- A tilting table for milling is held at its angle by friction: an M8 screw squeezes a cast-iron ear of the base against the head. This part sits between the screw's head and the ear, and its face on the ear does half the holding.
- Ear: flat, with a 9 mm wide curved slot for the screw, 24 mm from the pivot. Its rim has a 34 mm radius about the pivot and a 1 mm chamfer.
- Pivot pin: 12 mm, stands 2 mm out of the ear.
- Screw: its head bears on a face 11.5 mm across and turns while tightening. The part travels along the slot with the screw.
- Clamping force: 6.4 kN with a spanner.
- Cutting oil and chips reach it. 2,000 are needed a year.

The screw's head cannot clamp the ear directly. Its 11.5 mm face over a 9 mm slot would touch about 12 mm² of iron, and 6.4 kN / 12 mm² is over 500 MPa, which would crush the edges.

- **Outside, 21 mm:** the washer reaches 6 mm past the slot on each side. After the slot and the ear's chamfer are taken off, about 150 mm² bears, so the pressure falls to 6.4 kN / 150 mm² = 43 MPa. The pivot pin stays 7.5 mm away.
- **Thickness, 3 mm:** it has to carry the force from the small head face across the open slot.
- **Bore, 8.4 mm:** this passes the M8 screw with 0.2 mm all round, so the washer follows it along the slot.

It is turned from free-cutting steel bar and blackened. The 0.8 mm chamfer is on the outer edge facing the screw's head, and the face on the ear keeps its full width.

CAD program (CadQuery, mm):

```python
"""Clamp washer."""

import cadquery as cq

LEAD_IN = 0.8
WASHER_D, WASHER_BORE, WASHER_T = 21, 8.4, 3

result = (
    cq.Workplane("XY")
    .circle(WASHER_D / 2)
    .extrude(WASHER_T)
    .faces(">Z")
    .edges()
    .chamfer(LEAD_IN)
    .faces("<Z")
    .workplane(origin=(0, 0, 0))
    .hole(WASHER_BORE)
)
```
